A toy quadcopter has a soft foam body with a hump on top. The hump needs a smooth coloured skin that wipes clean.

The hump is symmetrical about its long axis x. At each station below, the numbers are half width, shoulder height and crown height, in mm above the floor:
- x = −116: 24, 99, 107
- −85: 41, 91, 108
- −54: 59, 83, 108
- 0: 68, 79, 109
- 54: 59, 87, 109
- 85: 41, 96, 109
- 116: 24, 102, 109

Requirements:
- Follow the crown closely. The foam's shoulders are rounded to 3 mm, and no edge may stand up there.
- Grooves in the foam begin at about x = −160 and x = 148; stay clear of them.
- Weigh no more than 12 g.
- It carries no load but fingers and light knocks.
- 60,000 a year.

A skin that only colours and protects can be film. I take 0.4 mm PVC, vacuum-formed over a copy of the hump and then trimmed. It draws down to about 0.35 mm. The plan area is roughly 20,000 mm², so the mass is 20,000 × 0.35 mm³ × 1.35 mg = 9.5 g.

The skin takes the crown's own surface and lies on the foam with only a film of glue, so it needs no frame or clips.

Its outline is 233 mm long and up to 114 mm wide, and narrows to 96 mm in the middle. It stays about 4 mm or more inside the shoulders, which keeps the trimmed edge off their rounding, where it would lift. Both ends stop well short of the grooves. The corners of the outline are rounded to 6 mm, so no sharp point starts to peel.

The part in build123d (millimetres):

```python
"""Canopy. A vacuum-formed film that lies on the hump."""

import functools
import math
from build123d import *

DRAFT = 1
RING_TOP, RING_HEIGHT = 83, 36
RING_SPAN, RING_ARCH, RING_DIHEDRAL = 280, 7, 8  # the body's foam guard band round the rotors: at this span its ends lie lower and its sides higher
RING_TOP_EDGE = 7
FOAM_DRAFT = 1
FOAM_EDGE = 3
FUSELAGE = [(-243, 25, 70, 73), (-212, 22, 83, 88), (-180, 20, 93, 99), (-147, 20, 99, 105), (-116, 24, 99, 107), (-85, 41, 91, 108), (-54, 59, 83, 108), (-27, 66, 80, 109), (0, 68, 79, 109),
            (27, 66, 81, 109), (54, 59, 87, 109), (85, 41, 96, 109), (116, 24, 102, 109), (147, 21, 98, 106), (180, 25, 91, 98), (212, 33, 83, 88), (243, 43, 71, 74)]
FLANK_AT, FLANK_DROP = 0.6, 0.46  # at this share of the half width the top has dropped by this share of its rise
KEEL_Z = 38.5
CANOPY_RISE = 0.35
GLUE = 0.02
CANOPY = [(-116, 18), (-54, 54), (-30, 57), (-14, 48), (16, 48), (32, 57), (54, 53), (117, 18)]


def lean(height, draft=DRAFT):
    """How far a drafted wall moves over that height."""
    return height * math.tan(math.radians(draft))


def level(z):
    return Plane.XY.offset(z)


def polygon(points, corner=0):
    anticlockwise = sum(a[0] * b[1] - a[1] * b[0] for a, b in zip(points, points[1:] + points[:1])) > 0
    with BuildSketch() as outline:
        Polygon(*(points if anticlockwise else points[::-1]), align=None)
        if corner:
            fillet(outline.vertices(), corner)
    return outline.sketch


def ring_level(x, y):
    """Height of the top of the foam guard band, from which the hump rises."""
    return RING_TOP - RING_ARCH * (x / RING_SPAN) ** 2 + RING_DIHEDRAL * (y / RING_SPAN) ** 2


RING_PARTING = RING_TOP - RING_TOP_EDGE


def crown_spline(top, shoulder, crown):
    flank = crown - FLANK_DROP * (crown - shoulder)
    return [(-top, shoulder), (-FLANK_AT * top, flank), (0, crown), (FLANK_AT * top, flank), (top, shoulder)]


def fuselage_section(x, half, shoulder, crown):
    widest = min(ring_level(x, half) - RING_TOP_EDGE, shoulder - 2 * FOAM_EDGE)
    base = KEEL_Z - FOAM_EDGE
    foot, top = half - lean(widest - base, FOAM_DRAFT), half - lean(shoulder - widest, FOAM_DRAFT)
    with BuildSketch() as section:
        with BuildLine():
            Polyline((top, shoulder), (half, widest), (foot, base), (-foot, base), (-half, widest), (-top, shoulder))
            Spline(*crown_spline(top, shoulder, crown))
        make_face()
        fillet(section.vertices().group_by(Axis.Y)[-1], FOAM_EDGE)
    return Plane.YZ.offset(x) * section.sketch.face().outer_wire()


@functools.cache
def fuselage_skin():
    return Solid.make_loft([fuselage_section(*station) for station in FUSELAGE])


def crown_face():
    return max(fuselage_skin().faces(), key=lambda f: f.center().Z)


def canopy_outline():
    return polygon([(x, -y) for x, y in CANOPY] + CANOPY[::-1], 6)


with BuildPart() as canopy:
    add(Solid.extrude(crown_face(), (0, 0, CANOPY_RISE)).translate((0, 0, GLUE)))
    with BuildSketch(level(RING_PARTING)):
        add(canopy_outline())
    extrude(amount=2 * RING_HEIGHT, mode=Mode.INTERSECT)

result = canopy.part
```
